Background: the first link of a SCARA robot joins two gear units, 400 mm apart. Datum: shoulder axis, underside z = 0, elbow at x −400; mm.

- Shoulder gear, from below: ring Ø120, face at z 11, pilot Ø90; sixteen M4 on Ø108, the first at 11.25°; 3 mm pin at x 54.
- Elbow gear, from above: face at z 52, pilot Ø72; twelve M4 on Ø88, the first at 15°; 3 mm pin at x −356.
- Both ring faces must hold grease. An M8 x 1 taper plug on the shoulder axis, from above, lets the air out as the grease goes in.
- Stop post from below: shank Ø22 x 40 at x −95, drawn in by an M6 from above.
- Elbow stop screws: M10 at x −327.3, y ±22.2, from above.
- Loads: 127 N m at the shoulder; 165 N and 32 N m of weight at the elbow, bending or twisting the link; 1.3 kN on the post, about 25 kN once in a runaway.
- Room: z −3 to 54, as other stops pass.
- 800 a year, indoors, no wiring inside.

Between the faces of the two gears there is little height, so stiffness has to come from width and from the full 52 mm depth. The beam is about 140 mm wide at the shoulder and tapers to 100 mm at the elbow.

I sand cast it in A356. Its pockets open downward, with side walls of about 7.5 mm, a 6 mm deck and ribs of about 5 mm. The ribs run in a zigzag, because the 32 N m twists the link when the elbow is bent, and slanting ribs brace an open section against that. A rebate takes a flush lid.

Gear seats, pilots and O-ring grooves are milled, from 2.5 mm of stock. The M4 screws grip 22 mm of metal at both ends. At 127 N m each of the sixteen shares 127 / 0.054 / 16 = 147 N, which friction carries.

The stop post sits in a solid web 36 mm wide, and the M10 screws in a 20 mm thick pad.

CAD program (build123d, mm):

```python
"""Inner arm."""

import functools
import math
from typing import NamedTuple
from build123d import *

class Holes(NamedTuple):
    """Upright holes of one size: they start at height z and run down (way -1) or up (way 1)."""

    d: float
    spots: list
    z: float
    depth: float
    way: int = -1
    through: bool = False


def polar(circle, count, first=0, x=0):
    """Evenly spaced places on a bolt circle."""
    turns = [math.radians(first + 360 * k / count) for k in range(count)]
    return [(x + circle / 2 * math.cos(a), circle / 2 * math.sin(a)) for a in turns]


def paired(*spots):
    """Each place and its mirror image across the middle plane."""
    return [(x, side * y) for x, y in spots for side in (1, -1)]


def stop_spot(post_r, screw_r, head, angle):
    """Where a stop screw stands, so that the buffer meets its head at that joint angle."""
    apart = math.acos((post_r**2 + screw_r**2 - ((BUFFER_D + head) / 2) ** 2) / (2 * post_r * screw_r))
    at = math.radians(180 - angle) - apart
    return screw_r * math.cos(at), screw_r * math.sin(at)


PITCH = {3: 0.5, 4: 0.7, 5: 0.8, 6: 1, 8: 1.25, 10: 1.5, 12: 1.75}
CLEAR = {3: 3.4, 4: 4.5, 5: 5.5, 6: 6.6, 8: 9}
CAP_HEAD = {3: (5.5, 2.5), 4: (7, 3), 5: (8.5, 4), 6: (10, 5), 8: (13, 6), 10: (16, 8), 12: (18, 10)}  # ISO 4762: head, key
DRILL_POINT = 140
LEAD_IN = 0.5
STOCK = 2.5  # machining stock on the castings, which the foundry solution treats, quenches and ages (T6) before they are machined
DRAFT, POCKET_DRAFT = 1.1, 2
LID = 3
CORD, GROOVE_W, GROOVE_DEPTH = 1.5, 2.2, 1.15  # O-rings on faces
DOWEL_D = 3
DOWEL_L = 10
GAUGE_D, GAUGE_DEPTH = 4, 6  # H7 holes for the pins of the gauges that set the encoders' zeros
REAM_STOCK, REAM_ROOM = 0.2, 1.5  # the drill before a reamer is so much smaller, and goes so much deeper
INNER_LINK = 400
ELBOW_RANGE = 146
OVERTRAVEL = 2  # degrees from the end of a range to its stop


class Reducer(NamedTuple):
    teeth_d: float
    spline_d: float
    spline_w: float
    spline_circle: float
    spline_screw: int
    race_d: float
    ring_d: float
    ring_circle: float
    ring_screws: int
    length: float
    pilot: float
    inner_seal: float
    outer_seal: float
    cam_way: float  # bore in the wall, through which the wave generator goes in on the motor's shaft
    plate_d: float
    plate_circle: float


SHOULDER_GEAR = Reducer(63.5, 85, 10, 77, 4, 94, 120, 108, 16, 34, 90, 67, 95, 64, 98, 88)  # size 25
ELBOW_GEAR = Reducer(50.8, 70, 8, 62, 3, 77, 100, 88, 12, 32, 72, 53.5, 77, 51, 86, 76)  # size 20
RING_GRIP = 22  # arm under the heads of the ring screws
POST_SHANK = 22
POST_SUNK = 40
POST_BOSS_R = 18
POST_TAP = Holes(6, [(0, 0)], 0, 15, 1)
BUFFER_D = 24
SHOULDER_POST_R, ELBOW_POST_R, ELBOW_SCREW_R = 95, 70, 76
ELBOW_STOP_SCREW = 10
ELBOW_STOPS = [(x - INNER_LINK, y) for x, y in paired(stop_spot(ELBOW_POST_R, ELBOW_SCREW_R, CAP_HEAD[ELBOW_STOP_SCREW][0], ELBOW_RANGE + OVERTRAVEL))]
BASE_H = 164
SHOULDER_SEAT = BASE_H - SHOULDER_GEAR.spline_w
INNER_Z, INNER_H, SHOULDER_R, ELBOW_R = 177, 52, 70.5, 51.5
BEAM_INSET, BEVEL_H, BEVEL_W = 1, 12, 6
TAIL_LUG_X, TAIL_LUG_H, TAIL_LUG_W = 75, 6, 12
INNER_WALL, INNER_DECK, RIB = 7.5, 6, 5
RIB_NODES = [(-125, 1), (-185, -1), (-245, 1), (-308, -1)]  # x and side of the zigzag ribs' ends
STOP_PAD_X, STOP_PAD_T = -308, 20
SHOULDER_RING_Z = SHOULDER_SEAT + SHOULDER_GEAR.length - INNER_Z
RING_ROOM, PILOT_DEPTH = SHOULDER_GEAR.ring_d + 2, 4
CAP_SEAT = 128.6
DOME_R = 42
TROUGH_R = 61
TROUGH_W = 14
GREASE_R = 30
GREASE_TOP = 39
ELBOW_CORE_R, ELBOW_CORE_TOP = 33, 41
GREASE_Z, GREASE_SPOT_D, GREASE_SPOT_Y, GREASE_TAP_DEPTH = 23, 12, 67, 10
GREASE_WAY = GREASE_SPOT_Y - GREASE_R + 3
ELBOW_MARKS = Holes(4, [(-INNER_LINK, 10), (-INNER_LINK, 24)], -ELBOW_R, 8)  # along y
ARM_LID_INSET, ARM_LID_CLEAR = 4, 66
SHOULDER_RING_HOLES = Holes(CLEAR[4], polar(SHOULDER_GEAR.ring_circle, SHOULDER_GEAR.ring_screws, 11.25), SHOULDER_RING_Z + RING_GRIP, RING_GRIP, -1, True)
ELBOW_RING_HOLES = Holes(CLEAR[4], polar(ELBOW_GEAR.ring_circle, ELBOW_GEAR.ring_screws, 15, -INNER_LINK), INNER_H, RING_GRIP, -1, True)
ELBOW_RING_SINKS = Holes(7.5, ELBOW_RING_HOLES.spots, 0, INNER_H - RING_GRIP, 1)
VENT_WELL_R = 14
VENT_TAP = Holes(8, [(0, 0)], GREASE_TOP + 8, 8, -1, True)
CAP_TAPS = Holes(3, polar(72, 4, 45), INNER_H - LID, 7)
ARM_LID_TAPS = Holes(3, paired((-125, 54), (-308, 45)) + [(-185, -51), (-245, 48), (-439, 0)], LID, 7, 1)
SHOULDER_POST_HOLE, POST_WEB = Holes(CLEAR[POST_TAP.d], [(-SHOULDER_POST_R, 0)], INNER_H, INNER_H - POST_SUNK, -1, True), 2 * POST_BOSS_R
SHOULDER_POST_SINK = Holes(11, SHOULDER_POST_HOLE.spots, INNER_H, 6.5)
ELBOW_STOP_TAPS = Holes(ELBOW_STOP_SCREW, ELBOW_STOPS, INNER_H, STOP_PAD_T, -1, True)
SHOULDER_RING_DOWEL = Holes(DOWEL_D, [(SHOULDER_GEAR.ring_circle / 2, 0)], SHOULDER_RING_Z, DOWEL_L / 2, 1)
ELBOW_RING_DOWEL = Holes(DOWEL_D, [(ELBOW_GEAR.ring_circle / 2 - INNER_LINK, 0)], INNER_H, DOWEL_L / 2)
SHOULDER_GAUGE_HOLE = Holes(GAUGE_D, [(0, -66)], 0, GAUGE_DEPTH, 1)  # over the base's notch at shoulder zero
UP = (Align.CENTER, Align.CENTER, Align.MIN)
DOWN = (Align.CENTER, Align.CENTER, Align.MAX)


def lean(height, angle):
    return height * math.tan(math.radians(angle))


def lozenge(rear_r, front_r, length, x=0):
    """Two circles and their tangents: the rear one about x, the front one that far toward -x."""
    s = (rear_r - front_r) / length
    c = math.sqrt(1 - s * s)
    a, b = (x - rear_r * s, rear_r * c), (x - length - front_r * s, front_r * c)
    with BuildSketch() as plan:
        with BuildLine():
            ThreePointArc((a[0], -a[1]), (x + rear_r, 0), a)
            Line(a, b)
            ThreePointArc(b, (x - length - front_r, 0), (b[0], -b[1]))
            Line((b[0], -b[1]), (a[0], -a[1]))
        make_face()
    return plan.sketch


def outline(points, plane=Plane.XZ):
    """A closed polygon; on the XZ plane it is the half section of a turned piece."""
    turn = sum(a[0] * b[1] - a[1] * b[0] for a, b in zip(points, [*points[1:], points[0]]))
    with BuildSketch(plane) as figure:
        with BuildLine():
            Polyline(points if turn > 0 else points[::-1], close=True)
        make_face()
    return figure.sketch


def pad(x0, x1, half, r, z=0):
    """A rectangle with round corners, even about the middle plane."""
    with BuildSketch(Plane.XY.offset(z)) as figure:
        with Locations(((x0 + x1) / 2, 0)):
            RectangleRounded(x1 - x0, 2 * half, r)
    return figure.sketch


def at_height(figure, z):
    return figure.moved(Location((0, 0, z)))


def rounded(figure, r):
    """The same figure with all its corners rounded."""
    faces = []
    for face in figure.faces():
        sharp = [v for v in face.vertices() if len(ways := [e.tangent_at(0 if (e @ 0 - Vector(v)).length < 1e-5 else 1) for e in face.edges() if e.distance_to(v) < 1e-5]) == 2 and abs(ways[0].dot(ways[1])) < 0.995]
        faces.append(face.fillet_2d(r, sharp))
    return Sketch(faces)


def drill_depth(holes):
    """Depth of the full core hole under a blind thread."""
    return holes.depth + 2 * PITCH[holes.d]


def core_d(d):
    return round(d - PITCH[d], 1)


def aimed(holes):
    return [Location((x, y, holes.z), (0 if holes.way > 0 else 180, 0, 0)) for x, y in holes.spots]


def cut(profile, places):
    """A turned form at each place, to be taken out of a piece."""
    with BuildPart() as form:
        revolve(outline(profile), Axis.Z)
    return [form.part.moved(place) for place in places]


def tap(holes, places=None):
    """Threads at their major diameter; a blind one ends in its core hole and the drill's point."""
    r, core = holes.d / 2, core_d(holes.d) / 2
    if holes.through:
        profile = [(0, -0.1), (r, -0.1), (r, holes.depth + 1), (0, holes.depth + 1)]
    else:
        end = drill_depth(holes)
        profile = [(0, -0.1), (r, -0.1), (r, holes.depth), (core, holes.depth), (core, end), (0, end + core / math.tan(math.radians(DRILL_POINT / 2)))]
    add(cut(profile, places or aimed(holes)), mode=Mode.SUBTRACT)


def drill(holes):
    add(cut([(0, -0.1), (holes.d / 2, -0.1), (holes.d / 2, holes.depth + holes.through), (0, holes.depth + holes.through)], aimed(holes)), mode=Mode.SUBTRACT)


def ream(holes):
    """H7 holes; a blind one ends in the drilled hole and the drill's point."""
    r, core, end = holes.d / 2, (holes.d - REAM_STOCK) / 2, holes.depth + REAM_ROOM
    floor = [(0, holes.depth)] if holes.through else [(core, holes.depth), (core, end), (0, end + core / math.tan(math.radians(DRILL_POINT / 2)))]
    add(cut([(0, -1), (r, -1), (r, holes.depth), *floor], aimed(holes)), mode=Mode.SUBTRACT)


def bore(d, x, z, depth, way=-1, lead_in=LEAD_IN):
    """A seat with a flat floor and a chamfered mouth."""
    mouth = [(d / 2 + lead_in, 0), (d / 2, lead_in)] if lead_in else [(d / 2, 0)]
    add(cut([(0, 0), *mouth, (d / 2, depth), (0, depth)], aimed(Holes(d, [(x, 0)], z, depth, way))), mode=Mode.SUBTRACT)


def groove_of(ring_bore):
    """Inner and outer diameter of an O-ring's groove."""
    return ring_bore + CORD - GROOVE_W, ring_bore + CORD + GROOVE_W


def seal_groove(ring_bore, x, z, way=-1):
    inside, outside = (d / 2 for d in groove_of(ring_bore))
    add(cut([(inside, -0.1), (outside, -0.1), (outside, GROOVE_DEPTH), (inside, GROOVE_DEPTH)], aimed(Holes(0, [(x, 0)], z, 0, way))), mode=Mode.SUBTRACT)


def drum(r, z0, z1, x=0, y=0, draft=DRAFT, mode=Mode.ADD):
    """A cast round that has radius r at z0 and narrows toward z1."""
    with Locations(Location((x, y, z0), (0 if z1 > z0 else 180, 0, 0))):
        Cone(r, r - lean(abs(z1 - z0), draft), abs(z1 - z0), align=UP, mode=mode)


def trim(z, way):
    """Faces the part in hand at that height, from above (way 1) or below."""
    with Locations((0, 0, z)):
        Box(1200, 400, 40, align=UP if way > 0 else DOWN, mode=Mode.SUBTRACT)


def beam_half(x):
    """Half width of the inner arm's beam at its underside."""
    return SHOULDER_R - BEAM_INSET + (SHOULDER_R - ELBOW_R) * x / INNER_LINK


def beam_plan(inset, x0, x1):
    return outline([(x0, inset - beam_half(x0)), (x0, beam_half(x0) - inset), (x1, beam_half(x1) - inset), (x1, inset - beam_half(x1))], Plane.XY)


@functools.cache
def inner_arm_skin():
    """Two drums and a bevelled beam, as cast, with stock below and on top of the drums."""
    low, high, knee = -STOCK, INNER_H + STOCK, INNER_H - BEVEL_H
    sections = []
    for x in (0, -INNER_LINK):
        y = beam_half(x)
        side = [(y + lean(STOCK, DRAFT), low), (y - lean(knee, DRAFT), knee), (y - lean(knee, DRAFT) - BEVEL_W, INNER_H)]
        sections.append(outline(side + [(-u, z) for u, z in side[::-1]], Plane.YZ.offset(x)))
    with BuildPart() as skin:
        loft(sections, ruled=True)
        drum(SHOULDER_R + lean(STOCK, DRAFT), low, high)
        drum(ELBOW_R + lean(STOCK, DRAFT), low, high, -INNER_LINK)
        loft([pad(SHOULDER_R - 8, TAIL_LUG_X + 0.5, TAIL_LUG_W / 2, 2, low), pad(SHOULDER_R - 8, SHOULDER_R + 1, TAIL_LUG_W / 2 - 1, 2, TAIL_LUG_H)], ruled=True)  # lug on the tail
    return skin.part


def rib_pockets():
    """The pockets between the zigzag ribs, seen from below."""
    def wall(x, side):
        return x, side * (beam_half(x) - INNER_WALL)

    (first, lead), (last, tail) = RIB_NODES[0], RIB_NODES[-1]
    nodes = [wall(first, -lead), *(wall(*node) for node in RIB_NODES), wall(last, -tail)]
    shapes = []
    for a, b, c in zip(nodes, nodes[1:], nodes[2:]):
        into = math.copysign(RIB / 2, c[0] - a[0]) / 0.87
        ahead, behind = (a[0] + into, math.copysign(1, a[1])), (c[0] - into, math.copysign(1, c[1]))
        tip = b[0] + into * (a[0] == b[0]) - into * (b[0] == c[0])
        shapes.append([wall(*ahead), (tip, b[1] - math.copysign(RIB, b[1])), wall(*behind)])
    for side in (1, -1):  # beside the web that carries the stop post
        shapes.append([(first + RIB / 2, side * POST_WEB / 2), (-SHOULDER_R - 1, side * POST_WEB / 2), wall(-SHOULDER_R + 12, side), wall(first + RIB / 2, side)])
    return [rounded(outline(points, Plane.XY), 9).face() for points in shapes]


def shoulder_trough():
    """The hollows under the cap in which the shoulder's screws and the vent plug sit, as cast."""
    floor, high = SHOULDER_RING_HOLES.z + STOCK, INNER_H + STOCK
    with BuildPart() as trough:
        revolve(outline([(DOME_R, high), (DOME_R + 1, floor + 2), (DOME_R + 3, floor), (TROUGH_R - 4.6, floor), (TROUGH_R - 2.6, floor + 2), (TROUGH_R - 1.6, high)]), Axis.Z)
        drum(VENT_WELL_R, high, VENT_TAP.z, draft=15)
    return trough.part


@functools.cache
def inner_arm_casting():
    low, high = -STOCK, INNER_H + STOCK
    with BuildSketch() as shallow:
        add(beam_plan(INNER_WALL, STOP_PAD_X - RIB / 2, -INNER_LINK + ELBOW_R + 4))
    with BuildPart() as pockets:
        for face, roof in [(f, INNER_H - INNER_DECK) for f in rib_pockets()] + [(rounded(shallow.sketch, 6).face(), INNER_H - STOP_PAD_T)]:
            extrude(at_height(face, low), roof - low, dir=(0, 0, 1), taper=POCKET_DRAFT)
        drum(ELBOW_CORE_R, low, ELBOW_CORE_TOP, -INNER_LINK, draft=POCKET_DRAFT)
        fillet([e for f in pockets.faces().filter_by(Plane.XY) if f.center().Z > 0 for e in f.edges()], 3)
    with BuildPart() as casting:
        add(inner_arm_skin())
        add(pockets.part, mode=Mode.SUBTRACT)
        ring, seat = RING_ROOM / 2 - STOCK, SHOULDER_RING_Z - STOCK
        revolve(outline([(0, low), (ring, low), (ring - 1, seat), (GREASE_R + 1, seat), (GREASE_R - 1, GREASE_TOP - 3), (GREASE_R - 4, GREASE_TOP), (0, GREASE_TOP)]), Axis.Z, mode=Mode.SUBTRACT)
        add(shoulder_trough(), mode=Mode.SUBTRACT)
    return casting.part


def arm_lid_plan(play=0):
    """Outline of the rebate under the inner arm."""
    inset = ARM_LID_INSET + play
    with BuildSketch() as plan:
        add(lozenge(SHOULDER_R - inset, ELBOW_R - inset + 1, INNER_LINK))
        with Locations((-50, 0)):
            Rectangle(200, 200, align=(Align.MIN, Align.CENTER), mode=Mode.SUBTRACT)
        Circle(ARM_LID_CLEAR + play, mode=Mode.SUBTRACT)
        with Locations((-SHOULDER_POST_R / 2, 0)):
            SlotCenterToCenter(SHOULDER_POST_R, POST_WEB - 2 + 2 * play, mode=Mode.SUBTRACT)  # round the stop post's seat
    return rounded(plan.sketch, 6.5 - play)


with BuildPart() as arm:
    add(inner_arm_casting())
    trim(0, -1)
    trim(INNER_H, 1)
    # shoulder: the reducer from below, its screws and the cap from above
    bore(RING_ROOM, 0, 0, SHOULDER_RING_Z, 1, lead_in=0)
    bore(SHOULDER_GEAR.pilot, 0, SHOULDER_RING_Z, PILOT_DEPTH, 1)
    seal_groove(SHOULDER_GEAR.outer_seal, 0, SHOULDER_RING_Z, 1)
    bore(CAP_SEAT, 0, INNER_H, LID, lead_in=0)
    revolve(outline([(TROUGH_R - TROUGH_W, SHOULDER_RING_HOLES.z), (TROUGH_R, SHOULDER_RING_HOLES.z), (TROUGH_R, INNER_H), (TROUGH_R - TROUGH_W, INNER_H)]), Axis.Z, mode=Mode.SUBTRACT)
    drill(SHOULDER_RING_HOLES)
    tap(CAP_TAPS)
    tap(VENT_TAP)
    # elbow: the reducer from above, its screws from below
    bore(ELBOW_GEAR.pilot, -INNER_LINK, INNER_H, PILOT_DEPTH)
    seal_groove(ELBOW_GEAR.outer_seal, -INNER_LINK, INNER_H)
    drill(ELBOW_RING_HOLES)
    drill(ELBOW_RING_SINKS)
    tap(ELBOW_STOP_TAPS)
    for holes in (SHOULDER_RING_DOWEL, ELBOW_RING_DOWEL, SHOULDER_GAUGE_HOLE):
        ream(holes)
    extrude(arm_lid_plan(), LID, dir=(0, 0, 1), mode=Mode.SUBTRACT)
    tap(ARM_LID_TAPS)
    bore(POST_SHANK, -SHOULDER_POST_R, 0, POST_SUNK, 1)
    drill(SHOULDER_POST_HOLE)
    drill(SHOULDER_POST_SINK)
    # grease port, and two threads for the elbow's setting gauge
    spot, way = GREASE_SPOT_D / 2, core_d(6) / 2
    add(cut([(0, -4), (spot, -4), (spot, 0), (3, 0), (3, GREASE_TAP_DEPTH), (way, GREASE_TAP_DEPTH), (way, GREASE_WAY), (0, GREASE_WAY)], [Location((0, -GREASE_SPOT_Y, GREASE_Z), (-90, 0, 0))]), mode=Mode.SUBTRACT)
    tap(ELBOW_MARKS, [Location((x, ELBOW_MARKS.z, z), (-90, 0, 0)) for x, z in ELBOW_MARKS.spots])

result = arm.part
```
